Tub for a muscle sensor that is pressed on the skin inside an arm socket. z points away from the skin, with z 0 at the electrodes' faces; y is the long way.

1. Three steel electrodes at y -10, 0 and 10: heads 8 mm across and 1.6 thick, shanks 4.5 mm to z 5. They are bonded in, and sweat must not pass.
2. A circuit board, 18.6 x 34.6 x 1 mm, is screwed on the shanks' ends at z 5 and potted up to z 8.1.
3. A flat cable, 2.1 mm wide, leaves toward +y at x 6, z 6.9.
4. A lid closes the tub at z 9.
5. It must float freely in a window of 23.2 x 39.2 mm with 5.6 mm corners, pushed with about 4 N.
6. Nothing sharp toward the skin.
7. Two in each arm: 600 a year.

Sweat, a floating fit and a fixed board set this part. PA12 from the powder bed suits 600 a year without a mould. The print need not be tight by itself, since epoxy and potting fill the inside.

The outline is 22 x 38 mm with 5 mm corners, which leaves 0.6 mm to the window all round. Walls and floor are 1.4 mm. The floor starts at z 1.6, so only the electrodes' heads stand out toward the skin, and the edge round it has a 1.2 mm radius.

Each shank passes a boss 7.1 mm across that ends level with it at z 5. The board then rests on boss and shank together. The bores are 4.7 mm, which leaves 0.1 mm round the shank for adhesive, over a length of 3.4 mm.

A slot 2.5 mm wide lets the cable out at the end wall. It is open at the top, so the soldered cable can be laid in with its board. Its sill is at z 5.65, which is 2.45 mm under the potting's level and lower than the board's top at z 6, so liquid potting would run out there and leave the board bare. Close the slot round the cable with thick epoxy, flush with the end wall, and let it set before the potting is poured.

The part in build123d (millimetres):

```python
"""Sensor enclosure."""

from build123d import *

SUB = Mode.SUBTRACT
FOOT = (Align.CENTER, Align.CENTER, Align.MIN)
SENSOR = (22, 38)
SENSOR_Z = (1.6, 9)
SENSOR_WALL = 1.4
ELECTRODE_SHANK = 4.5
ELECTRODE_H = 5
ELECTRODE_Y = (-10, 0, 10)
SENSOR_CABLE = (6, 6.9, 2.1)


def slab(x, y, z):
    """The block between two values of each of x, y and z."""
    return Solid.make_box(x[1] - x[0], y[1] - y[0], z[1] - z[0], Plane((x[0], y[0], z[0])))


with BuildPart() as tub:
    with BuildSketch(Plane.XY.offset(SENSOR_Z[0])):
        RectangleRounded(*SENSOR, 5)
    extrude(amount=SENSOR_Z[1] - SENSOR_Z[0])
    fillet(tub.edges().group_by(Axis.Z)[0], 1.2)
    with BuildSketch(Plane.XY.offset(SENSOR_Z[0] + SENSOR_WALL)):
        RectangleRounded(SENSOR[0] - 2 * SENSOR_WALL, SENSOR[1] - 2 * SENSOR_WALL, 5 - SENSOR_WALL)
    extrude(amount=10, mode=SUB)
    with Locations(*[(0, y, SENSOR_Z[0]) for y in ELECTRODE_Y]):
        Cylinder(ELECTRODE_SHANK / 2 + 1.3, ELECTRODE_H - SENSOR_Z[0], align=FOOT)
        Cylinder(ELECTRODE_SHANK / 2 + 0.1, 10, align=FOOT, mode=SUB)
    x, z, d = SENSOR_CABLE
    add(slab((x - d / 2 - 0.2, x + d / 2 + 0.2), (10, 25), (z - d / 2 - 0.2, 12)), mode=SUB)

result = tub.part
```
